The left headlamp of a toy car needs a clear cover that also holds its lamp. Datum: x from the car's middle, y rearward, z up.

The window in the bonnet, seen from the front, has corners (x, z) at 22.5, 210.4; 58, 213.8; 58, 220.8; and 22.5, 217.2, with radii of 1.5 to 2 mm. That is its size at y 11; from there it widens toward the front by 1° a side. The bonnet is 2 mm thick. Its outer skin curves back through about (26, -8.6, 212), (49, -0.5, 214) and (58, 5.4, 213), and leans rearward, for each millimetre of height, by 0.3 to 0.4 mm at the window's foot and 0.5 to 0.8 mm at its top. Below the window it swells by 0.4 mm; the swell ends about 1 mm up the window's ends, and there is none above.

One 3 mm LED, pointing forward, lies on the axis x 40, z 215.4. The front of its flange is at y 3.3 and its tip at y -0.9. It should look like a row of several lamps. The cover is cemented in and has no load but fingers and knocks. 200,000 a year.

Clear and knocked about by children: that points to polycarbonate, moulded to follow the bonnet's skin. The rim of the outside lies flush with the swell below the window, and stands 0.4 mm proud of the skin at the ends and top. The inside lies flush with the bonnet's inner face.

The edge has about 0.1 mm of gap all round for cement. At the inner end the lens stops 0.5 mm short, because the gate sits there and its stub needs room.

One LED has to look like several. I sink four shallow cells, about 6 x 4 mm at a 7.8 mm pitch, into the outer face, inside a raised bezel 0.8 mm wide. Their edges catch the light.

Behind, a 5.2 mm socket with a 3.05 mm bore takes the LED, with its flange against the socket's end at y = 3.3. The bore stays at least 0.9 mm behind the outer face, so the front remains closed. No separate lamp holder is needed.

The part in FreeCAD (millimetres):

```python
"""Lens left."""

import math
import FreeCAD as App
import Part
from FreeCAD import Vector

WALL = 2.0
DRAFT = 1.0
ROUND_DRAFT = 0.9
LAMP = [(22.5, 210.4, 1.5), (58, 213.8, 2), (58, 220.8, 2), (22.5, 217.2, 1.5)]  # (x, z)
LAMP_AT = (40, 4.3, 215.4)  # the back of the LED's flange
HOOD_NET = [
    [(0, -18.5, 184), (13, -17.5, 184), (26, -11.5, 184), (38, -8.5, 184), (49, -4.5, 184), (58.8, 0.5, 184), (63.2, 6, 184), (63.9, 12, 184)],
    [(0, -18, 203), (13, -17, 203), (26, -11, 203), (38, -8, 203), (49, -3.5, 203), (58.5, 1.5, 203), (62.7, 8, 200), (63.8, 15, 187)],
    [(0, -17.5, 216), (13, -15.5, 214), (26, -8, 214), (38, -5, 215), (49, -0.5, 216), (59, 4.5, 217), (62.4, 12, 210), (63.8, 20, 188)],
    [(0, -11, 222), (13, -9, 221), (26, -3.5, 220), (38, 0, 222), (48, 3, 226), (58.5, 8, 226), (62.4, 17, 217), (63.8, 25, 188)],
    [(0, 0, 225.5), (13, 1, 224.5), (26, 6, 224), (37, 11, 227), (47, 14, 233.5), (58, 17, 232), (62.4, 24, 224), (63.6, 31, 188)],
    [(0, 22, 228), (13, 22, 227.5), (26, 25, 227), (37, 28, 231), (47, 30, 237.3), (58, 32, 236.5), (62, 35, 228), (63.2, 40, 188)],
    [(0, 50, 229), (13, 50, 229), (26, 50, 229), (37, 50, 233), (47, 50, 237.3), (58, 50, 236.5), (61.6, 50, 228), (62.4, 52, 188)],
    [(0, 72, 229), (13, 72, 229), (26, 72, 229), (37, 72, 233), (47, 72, 236.5), (58, 72, 235), (61.6, 72, 227), (62.4, 72, 188)],
]


def rect(u0, u1, v0, v1, r):
    return [(u0, v0, r), (u1, v0, r), (u1, v1, r), (u0, v1, r)]


def square(u, v, wide, high, r):
    return rect(u - wide / 2, u + wide / 2, v - high / 2, v + high / 2, r)


def corners(outline):
    """Each corner with its radius and the directions that lead in and out."""
    points = [Vector(x, 0, z) for x, z, r in outline]
    for k, p in enumerate(points):
        yield p, outline[k][2], (p - points[k - 1]).normalize(), (points[(k + 1) % len(points)] - p).normalize()


def inset(outline, d):
    """A convex, counterclockwise (x, z) outline, moved inward by d."""
    out = []
    for p, r, a, b in corners(outline):
        q = p + Vector(-a.z - b.z, 0, a.x + b.x) * (d / (1 + a.dot(b)))
        out.append((q.x, q.z, r - d))
    return out


def sketch(outline, level):
    """The outline with its rounded corners, at y = level."""
    at = Vector(0, level, 0)
    runs = []
    for p, r, a, b in corners(outline):
        turn = a.getAngle(b)
        t = r * math.tan(turn / 2)
        middle = p + (b - a).normalize() * (r / math.cos(turn / 2) - r)
        runs.append([p - a * t + at, middle + at, p + b * t + at])
    edges = []
    for run, after in zip(runs, runs[1:] + runs[:1]):
        edges.append(Part.Arc(*run).toShape())
        edges.append(Part.LineSegment(run[-1], after[0]).toShape())
    return Part.Wire(edges)


def prism(outline, a, b, draft=DRAFT):
    """The outline at a, extruded to b, narrowing by the draft."""
    end = inset(outline, abs(b - a) * math.tan(math.radians(draft)))
    return Part.makeLoft([sketch(outline, a), sketch(end, b)], True, True)


def blend(points, t):
    """The point at t (0 to 1) of the cubic spline that these control points shape."""
    spans = len(points) - 3
    knots = [0] * 3 + list(range(spans + 1)) + [spans] * 3
    k = max(min(int(t * spans), spans - 1), 0)
    d = list(points[k:k + 4])
    for r in (1, 2, 3):
        for j in range(3, r - 1, -1):
            f = (t * spans - knots[j + k]) / (knots[j + k + 4 - r] - knots[j + k])
            d[j] = tuple(p + (q - p) * f for p, q in zip(d[j - 1], d[j]))
    return d[3]


def panel(net, up, depth=0.0, ribs=25, spots=49):
    """All that lies under the smooth surface of a control net, once that is sunk by depth."""
    rows = [[(-x, y, z) for x, y, z in rib[:0:-1]] + rib for rib in net]

    def point(s, t):
        return Vector(*blend([blend(row, t) for row in rows], s))

    def normal(s, t):
        along = point(s + 1e-3, t) - point(s - 1e-3, t)
        across = point(s, t + 1e-3) - point(s, t - 1e-3)
        return along.cross(across).normalize()

    sink = math.copysign(1, normal(0.5, 0.5).dot(up)) * depth
    grid = []
    for i in range(ribs):
        s = i / (ribs - 1)
        grid.append([point(s, j / (spots - 1)) - normal(s, j / (spots - 1)) * sink for j in range(spots)])
    surface = Part.BSplineSurface()
    surface.approximate(Points=grid, DegMin=3, DegMax=3, Continuity=2, Tolerance=0.02, ParamType="ChordLength")
    return surface.toShape().extrude(up * -100)


def hood(depth=0.0):
    return panel(HOOD_NET, Vector(0, 0, 1), depth)


GATE_ROOM = 0.5  # a lens stops this much short of its window's inner end, where its gate's vestige stands


def lamp_window(shrink=0.0, short=0.0):
    outline = [(x + short, z + short / 10, r) if x < LAMP_AT[0] else (x, z, r) for x, z, r in LAMP]
    return prism(inset(outline, shrink), 11, -14, -DRAFT)


def make_lens_left():
    x, y, z = LAMP_AT
    lens = hood(-0.4).common(lamp_window(0.09, GATE_ROOM))
    lens = lens.cut(lamp_window(0.9, GATE_ROOM).cut(hood(-0.1)))  # leaves the bezel standing
    cell_floor = hood(0.3)
    for k in range(4):  # the four lamp cells
        cell = prism(square(29 + 7.8 * k, 214.4 + 0.78 * k, 5.6, 3.6, 0.6), 11, -14, -DRAFT)
        lens = lens.cut(cell.cut(cell_floor))
    lens = lens.cut(hood(WALL))
    # socket for a 3 mm LED
    tip, root = y - 1, -6
    high = tip - root
    boss = Part.makeCone(5.2 / 2, 5.2 / 2 + high * math.tan(math.radians(ROUND_DRAFT)), high,
                         Vector(x, tip, z), Vector(0, -1, 0))
    lens = lens.fuse(boss.common(hood(WALL / 2))).removeSplitter()
    bore = Part.makeCylinder(3.05 / 2, 5.3, Vector(x, y, z), Vector(0, -1, 0))
    return lens.cut(bore.common(hood(1.2)))


result = make_lens_left()
Part.show(result)
```
